Needed: the front half of a delivery robot's body cover, glossy, with no screws in sight. Heights are from the floor, other sizes from the robot's upright axis.
- Outline, shared with the rear half: radius 234 mm at height 240, 211 at 380, 201 at 520 and 194 at 900. The halves meet 2 mm behind the axis, and the seam must not let light through.
- Below, a lidar scans at height 247.5 and needs 3.5 mm free above its beam.
- Above, a head cap meets it on a plane at height 858 that falls forward by 10°.
- Four steel tabs face forward 88 mm ahead of the axis, 165 mm to either side, at heights 412 and 597, each with a 4.5 mm hole. They can be reached from behind until the rear half is on.
- A sunk panel of 191 mm radius shows through a U-shaped opening, 288 mm wide at height 751 and with its foot at 408.
- A strip of 32 x 350 mm fills each flank at height 584.

3,000 a year.

Screws may not show, but the steel tabs are open from behind until the rear half goes on. So the shell has four bosses, 8.4 mm at the tip with 3.3 mm pilot holes, which take thread-forming screws driven from inside.

ABS moulded at 3 mm gives the gloss and the bosses together. The plastic round the pilot holes is 2.8 to 3 mm thick at the boss roots, as much as the wall itself; a glossy face allows about 60% of the wall, 1.8 mm. On a plain wall, sink marks would be likely to show outside at all four bosses. So the wall's inner face has a shallow recess round each root, 0.9 mm deep and about 2 mm wide, and the pilot holes run on to 2 mm under the gloss. The largest ball that fits into the plastic at a root, where the boss meets the wall at a slant of about 35°, shrinks by this from about 5 mm to 3.9 mm; a 1.8 mm root on the plain wall would hold one of 3.7 mm. That is close, but some sink may still show, and the first mouldings must be looked at for it there.

The opening's edge is a bevel that leads from the body's outline in to the panel. The wall follows behind it, with a 3 mm radius inside where the two meet. A cylindrical seat of 191.1 mm radius leaves 0.1 mm for the panel's glue.

At the seam, the outer 1.4 mm of the wall runs on for 4 mm over a matching tongue on the rear half, which blocks the light. The lower edge stands at 251 mm, just clear of the lidar's view.

CAD program (build123d, mm):

```python
"""Front shell."""

import functools
import math
from build123d import *

WALL = 3
SEAM = 0.4  # gap between neighbouring covers
BOND = 0.1  # glue line
DRAFT = 1
FAR = 300  # beyond the skin on every side
BODY_Z0 = 251  # the lidar looks out under this edge
BODY_LINE = [(234, 240), (211, 380), (201, 520), (194, 900)]  # an arc, then a cone
SPLIT_Y, LAP = 2, 4  # half lap between front and rear covers
NECK_Z = 858
NECK_SLOPE = 10
BEVEL_OUT = [(0, 355), (44, 366), (84, 407), (116, 479), (135, 560), (146, 660), (150, 750), (154, 802), (165, 834), (181, 856)]  # x, z
BEVEL_IN = [(0, 408), (36, 418), (68, 445), (100, 494), (123, 564), (138, 661), (144, 751), (149, 805), (161, 839), (178, 862)]
SHIELD_R, BEVEL_LAND = 191, 1.5
STRIP_W, STRIP_L, STRIP_Z = 32, 350, 584
BOLT_ZS = (412, 597)
BOSS_X, BOSS_Y = 165, -88  # front shell's screw bosses
RELIEF_D, RELIEF = 14.4, 0.9  # recess in the wall round each boss, against sink marks
SIDES = (1, -1)
REAR = (0, 1, 0)
STANDING = (Align.CENTER, Align.CENTER, Align.MIN)


def sin(degrees):
    return math.sin(math.radians(degrees))


def cos(degrees):
    return math.cos(math.radians(degrees))


def tan(degrees):
    return math.tan(math.radians(degrees))


def facing(way, x, y, z):
    """A place whose z axis points the given way."""
    return Plane((x, y, z), x_dir=(0, 1, 0) if way[0] else (1, 0, 0), z_dir=way).location


def behind(places, depth):
    """The same places on the far side of a wall, turned round."""
    return [at * Pos(0, 0, -depth) * Rot(180, 0, 0) for at in places]


NECK = Plane((0, 0, NECK_Z), x_dir=(1, 0, 0), z_dir=(0, -sin(NECK_SLOPE), cos(NECK_SLOPE)))
SHELL_BOSSES = [facing(REAR, s * BOSS_X, BOSS_Y, z) for z in BOLT_ZS for s in SIDES]


def taper(at, d, length, angle=DRAFT):
    """A drafted pin that stands on a place and widens along its axis."""
    return Solid.make_cone(d / 2, d / 2 + length * tan(angle), length, Plane(at))


def slab(y0, y1):
    """All that lies between two upright planes across the robot."""
    return Solid.make_box(2 * FAR, y1 - y0, 4 * FAR, Plane((-FAR, y0, 0)))


@functools.cache
def body_form(inset=0):
    foot, waist, chest, neck = [(r - inset, z) for r, z in BODY_LINE]
    with BuildPart() as form:
        with BuildSketch(Plane.YZ):
            with BuildLine():
                ThreePointArc(foot, waist, chest)
                Polyline(chest, neck, (0, neck[1]), (0, foot[1]), foot)
            make_face()
        revolve(axis=Axis.Z)
    return form.part


def body_radius(z):
    """Radius of the body's skin at a height."""
    (r0, z0), (r1, z1), (r2, z2), (r3, z3) = BODY_LINE
    if z >= z2:
        return r2 + (r3 - r2) * (z - z2) / (z3 - z2)
    arc = Edge.make_three_point_arc((r0, z0), (r1, z1), (r2, z2))
    return arc.arc_center.X - math.sqrt(arc.radius**2 - (z - arc.arc_center.Y) ** 2)


def u_line(share, flat=False):
    """The U round the shield: share 0 is the bevel's inner edge, 1 its outer edge."""
    half = []
    for (xi, zi), (xo, zo) in zip(BEVEL_IN, BEVEL_OUT):
        inner = Vector(xi, -math.sqrt((SHIELD_R + BEVEL_LAND) ** 2 - xi**2), zi)
        outer = Vector(xo, -math.sqrt(body_radius(zo) ** 2 - xo**2), zo)
        half.append(inner + (outer - inner) * share)
    points = [Vector(s * p.X, 0 if flat else p.Y, p.Z) for s, run in ((-1, half[:0:-1]), (1, half)) for p in run]
    steps = [sum(math.dist(a, b) for a, b in zip(BEVEL_OUT[:k], BEVEL_OUT[1:])) for k in range(len(half))]
    return Edge.make_spline(points, parameters=[-t for t in steps[:0:-1]] + steps)


def u_prism(share):
    """All that lies within the U, seen from the front."""
    line = u_line(share, flat=True)
    a, b = line @ 1, line @ 0
    lid = Wire.make_polygon([a, a + (0, 0, 60), b + (0, 0, 60), b], close=False)
    return Solid.extrude(Face(Wire([line, *lid.edges()])), (0, -FAR, 0))


def bevel_cut(depth=0):
    """All that lies in front of the bevel, or of a face depth behind it."""
    band = Face.make_surface_from_curves(u_line(-0.3), u_line(1.7))
    return Solid.extrude(band.translate((0, depth, 0)), (0, -100, 0))


def front_room():
    """The room behind the front shell, rounded where the bevel's wall meets the body's."""
    with BuildPart() as room:
        add(body_form(WALL))
        split(bisect_by=NECK.offset(1), keep=Keep.BOTTOM)
        add(bevel_cut(WALL + 0.4), mode=Mode.SUBTRACT)
        bevel = room.faces().filter_by(GeomType.BSPLINE)[0]
        skin = room.faces().filter_by(lambda face: face.geom_type in (GeomType.TORUS, GeomType.CONE)).edges()
        fillet([edge for edge in bevel.edges() if edge in skin], WALL)
    return room.part


def side_slot(length, width, z, grow=0):
    """An upright slot with round ends through both flanks."""
    with BuildPart() as slot:
        with BuildSketch(Plane.YZ):
            with Locations((0, z)):
                SlotOverall(length + 2 * grow, width + 2 * grow, rotation=90)
        extrude(amount=FAR, both=True)
    return slot.part


def stand_bosses(places, outer, room, d, pilot):
    """Bosses for thread-forming screws, from the wall to each place, cored as far as the room reaches."""
    for at in behind(places, 0):
        add(taper(at, d, 50, DRAFT / 2) & outer)
        add(taper(at, pilot, 50, -DRAFT / 4) & room, mode=Mode.SUBTRACT)


with BuildPart() as shell:
    add(body_form() & slab(-FAR, SPLIT_Y - SEAM))
    split(bisect_by=Plane.XY.offset(BODY_Z0))
    split(bisect_by=NECK, keep=Keep.BOTTOM)
    add(bevel_cut(), mode=Mode.SUBTRACT)
    add(u_prism(0), mode=Mode.SUBTRACT)
    add(front_room(), mode=Mode.SUBTRACT)
    Cylinder(SHIELD_R + BOND, NECK_Z + 10, align=STANDING, rotation=(0, 0, 90), mode=Mode.SUBTRACT)  # seat of the shield
    add(slab(SPLIT_Y - LAP - SEAM, FAR) & body_form(WALL / 2 - BOND), mode=Mode.SUBTRACT)
    add(side_slot(STRIP_L, STRIP_W, STRIP_Z, SEAM), mode=Mode.SUBTRACT)
    for at in behind(SHELL_BOSSES, 0):  # recessed along the bosses, so that the mould's core comes free
        add(taper(at, RELIEF_D, 50, -DRAFT) & body_form(WALL - RELIEF), mode=Mode.SUBTRACT)
    stand_bosses(SHELL_BOSSES, body_form(WALL / 2), body_form(2), 8.4, 3.3)  # the holes end 2 under the skin

result = shell.part
```
